Where each rotor arm leaves the body of our spraying drone, the cover has an arched opening larger than the arm. Please design the piece that closes it against spray mist and rinsing water.

Measure from the arm's axis and the cover's flat outer face. The arm is a hexagonal tube, 34 mm across flats, with a corner on top and corners rounded to 3.5 mm. The opening peaks 22.5 mm above the axis, is 38 mm wide at 11.5 mm above it and 41 mm wide at the cover's lower edge, 14 mm below it. The face is flat for 51 mm on the narrowest side, between corners rounded to 5 mm, and leans 3 degrees inward toward the top. Outward, the arm is bare for 45 mm.

The piece goes on over the arm's free end and must stay put under vibration without further parts. There are six arms on a machine, so 12,000 a year.

The opening's farthest corner is √(20.5² + 14²) = 25 mm from the axis, so a round collar of 54 mm covers it by 2 mm. On the narrowest face it runs 1.5 mm past the flat on each side, where the rounded corner falls away by only 0.2 mm, and its 3 mm rim keeps 1.5 mm of flat to bear on.

It has to grip a hexagon by itself, which calls for something elastic: TPU, injection moulded. The bore is 2.5 per cent smaller than the tube, 33.15 mm across flats, and grips over 10 mm of length.

A solid ring would be thick and would sink as it cools. I hollow it from the back with a groove 7.5 mm deep, which leaves a 3 mm rim, about 2.4 mm round the tube's corners, 4.5 mm at the middle of its flats and a 2.5 mm front. Ahead of the groove the rim thickens to 4.6 mm. There and at the flats the front may still sink a little in plain view, which harms neither the grip nor the seal. Everything draws along the arm, so the mould parts at the back face and needs no slides. The front is dished inside a rim 14 mm long. Forty shallow notches round the rim give fingers a hold when the collar is pushed home.

A back square to the arm would meet the leaning face only at the cover's lower edge; at the opening's peak, 36.5 mm higher, it would stand 36.5 × tan 3° = 1.9 mm off and let mist and water in. So the back leans by the same 3 degrees, 1.4 mm further in at the top and 1.4 mm less at the bottom; the lengths above are those at mid-height. The collar fits the hexagon in six positions but the cover in only one, so a slot 3 mm wide across the front of the rim marks the top. The collar is pushed home after the cover is on, and drawn 3 mm out before the cover is lifted off.

The model, in build123d:

```python
"""Root collar."""

from math import cos, pi
from build123d import *

CUT = Mode.SUBTRACT
SOFT_FIT = 0.975  # of its seat, for what is stretched on
HEX_FLATS = 34
HEX_CORNER = 3.5
HEX_TOP = (HEX_FLATS / 2 - HEX_CORNER) / cos(pi / 6) + HEX_CORNER
COLLAR_L = 14
COLLAR_D = 54
FACE_LEAN = 3  # degrees by which the cover's face leans inward toward the top
BACK_SPARE = 2  # drawn behind the back, then cut off along the lean


def station(x):
    return Plane.YZ.offset(x)


def outline(points, inset=0, radius=0):
    with BuildSketch() as shape:
        Polygon(*points, align=None)
        if inset:
            offset(amount=-inset, kind=Kind.INTERSECTION)
        if radius:
            fillet(shape.vertices(), radius)
    return shape.sketch


def rect(x0, x1, y0, y1, radius=0):
    return outline([(x0, y0), (x1, y0), (x1, y1), (x0, y1)], radius=radius)


def arm_hexagon(grow=0):
    with BuildSketch() as shape:
        RegularPolygon(HEX_FLATS / 2 + grow, 6, major_radius=False, rotation=30)
        fillet(shape.vertices(), HEX_CORNER + grow)
    return shape.sketch


def repeated(sketch, places):
    """The sketch's faces at each of the places, for one extrude."""
    return [place * face for place in places for face in sketch.faces()]


def around(plane, count, start=0):
    return [plane.location * Rot(0, 0, start + 360 * k / count) for k in range(count)]


def turned(profile, plane=Plane.XY, mode=Mode.ADD):
    """A profile of (radius, height) revolved about the plane's normal."""
    revolve(plane.location * (Plane.XZ * outline(profile)), Axis(plane.origin, plane.z_dir), mode=mode)


r = COLLAR_D / 2
with BuildPart() as collar:
    turned([(0, -BACK_SPARE), (r, -BACK_SPARE), (r - 0.5, COLLAR_L - 2), (r - 2, COLLAR_L), (r - 4, COLLAR_L), (r - 5, COLLAR_L - 4), (0, COLLAR_L - 4)], Plane.YZ)
    turned([(HEX_TOP + 2, -BACK_SPARE), (r - 3, -BACK_SPARE), (r - 3.4, COLLAR_L - 6.5), (HEX_TOP + 2.3, COLLAR_L - 6.5)], Plane.YZ, CUT)
    extrude(station(-BACK_SPARE) * arm_hexagon(HEX_FLATS / 2 * (SOFT_FIT - 1)), COLLAR_L, mode=CUT)
    # The back lies flat on the cover's leaning face
    split(bisect_by=Plane(Rot(0, -FACE_LEAN, 0) * station(0).location))
    extrude(repeated(rect(r - 1.2, r + 1, -0.8, 0.8), around(station(3.5), 40)), COLLAR_L, mode=CUT)
    extrude(station(COLLAR_L - 1.5) * rect(-1.5, 1.5, r - 5, r + 1), 3, mode=CUT)  # marks the top

result = collar.part
```
